- Covers the top of a shear's right column, keeps small tools within reach, and carries one end of the lamp over the cutting line.
- Datum: x outward from the column's inner face, y to the rear from the cutting line, z up from the column's top.
- The column is open on top and measures x = 0 to 80, y = -45 to 255.
- Two M8 threads, 16 mm deep, in its guide bars: x = 35, y = -25 and 155.
- The lamp ends in a block with its face at x = -3 and two M6 threads at y = -28 and 2, z = 22. The screws go in from the column's side.
- Lamp: about 12 kg, so 60 N at this end.
- The cover must come off, since spanners reach the beam's side pad down the column.
- Hands touch its edges.
- 60 a year.

Lid, tool tray and lamp bracket come out of one piece of 2 mm DC01 sheet, laser cut and folded up on four sides. At 60 a year a pressed pan would not pay for its die.

- **Floor 86 x 306 mm:** it laps the column by 3 mm all round, which hides the cut edges and brings the inner wall to the lamp block's face.
- **Walls 32 mm high:** the lamp's screws sit 22 mm up. Their heads are clear of the bend below and stay under the rim. The wall also keeps tools from rolling off.
- **Two 9 mm holes in the floor** for the M8 screws. With these and the lamp's two screws out, and that end of the lamp propped, the tray comes off when somebody has to get into the column.
- **Two 6.6 mm holes in the inner wall** for the lamp.
- **Corners left unwelded,** with a gap of 0.2 mm: the tray need not hold liquid. Rim and corner edges are broken by 0.4 mm for the hands, then painted.

The model, in FreeCAD:

```python
"""Right tray, from the middle of its floor's underside, which lies at x = 40, y = 105, z = 0 from the brief's datum; the axes point the same way."""

import FreeCAD as App
import Part
from FreeCAD import Vector

X, Y, Z = Vector(1, 0, 0), Vector(0, 1, 0), Vector(0, 0, 1)
SIDES = (-1, 1)
RIGHT = 1
CLEAR = {4: 4.5, 5: 5.5, 6: 6.6, 8: 9, 10: 11, 12: 13.5, 16: 17.5}  # ISO 273 clearance holes
EDGE_BREAK, THIN_EDGE_SHARE = 0.5, 0.2  # the chamfer on cut edges that a hand meets; on thin sheet, its share of the thickness
FRAME_W = 80
WALL = 10
COLUMN_FRONT = -45
REAR = 255
COLUMN_TOP = 1120
TRAY_H, TRAY_LAP, SHEET = 32, 3, 2
SLIDER_W = 130
GIB_ROOM = 15
GUIDE_T = 20
GUIDE_Y = (-GIB_ROOM - GUIDE_T / 2, SLIDER_W + GIB_ROOM + GUIDE_T / 2)
LAMP_SCREW_Y, LAMP_SCREW_Z, LAMP_SCREW_PITCH = -13, 1142, 30


def block(x, y, z):
    """A box between two values on each axis."""
    return Part.makeBox(abs(x[1] - x[0]), abs(y[1] - y[0]), abs(z[1] - z[0]), Vector(min(x), min(y), min(z)))


def about(size, middle=0):
    return middle - size / 2, middle + size / 2


def bent(length, width, height, t):
    """A sheet along x with both ends folded up at an inner radius of one thickness."""
    a, b = length / 2, width / 2
    corners = [(a, height), (a, 0), (-a, 0), (-a, height), (t - a, height), (t - a, t), (a - t, t), (a - t, height)]
    points = [Vector(x, -b, z) for x, z in corners]
    sheet = Part.Face(Part.makePolygon(points + points[:1])).extrude(Y * width)
    for z, radius in ((0, 2 * t), (t, t)):
        bends = [e for e in sheet.Edges
                 if abs(e.CenterOfMass.z - z) < 0.001 and abs(e.CenterOfMass.x) > a - 1.5 * t
                 and abs(e.Length - width) < 0.001]
        sheet = sheet.makeFillet(radius, bends)
    return sheet


def folded_box(length, width, height, t):
    """A floor on z = 0 with four walls folded up at a radius of one thickness, and relieved corners."""
    a, b, bend, gap = length / 2, width / 2, 2 * t, 0.2
    across = bent(length, width - 2 * bend, height, t)
    along = bent(width, length - 2 * bend, height, t).rotated(Vector(0, 0, 0), Z, 90)
    walls = []
    for s in SIDES:
        walls.append(block(about(length), (s * b, s * (b - t)), (bend, height)))
        walls.append(block((s * a, s * (a - t)), about(width - 2 * (t + gap)), (bend, height)))
    return across.fuse([along] + walls).removeSplitter()


def tray_blank(side):
    width = FRAME_W + 2 * TRAY_LAP
    pan = folded_box(width, REAR - COLUMN_FRONT + 2 * TRAY_LAP, TRAY_H, SHEET)
    middle = (REAR + COLUMN_FRONT) / 2
    holes = [Part.makeCylinder(CLEAR[8] / 2, SHEET, Vector(-side * WALL / 2, y - middle, 0), Z) for y in GUIDE_Y]
    holes += [Part.makeCylinder(CLEAR[6] / 2, SHEET, Vector(-side * width / 2, y - middle, LAMP_SCREW_Z - COLUMN_TOP), X * side)
              for y in about(LAMP_SCREW_PITCH, LAMP_SCREW_Y)]
    return pan.cut(holes)


blank = tray_blank(RIGHT)
t = SHEET

end, top = FRAME_W / 2 + TRAY_LAP, TRAY_H


def met(edge):
    """Whether a hand meets this straight edge of the walls."""
    x, _, z = edge.CenterOfMass
    return (len(edge.Vertexes) == 2 and abs(edge.Length - t) > 0.001 and z > top / 2
            and (abs(z - top) < 0.001 or abs(abs(x) - end) < 0.001))


result = blank.makeChamfer(min(EDGE_BREAK, THIN_EDGE_SHARE * t), [e for e in blank.Edges if met(e)])
Part.show(result)
```
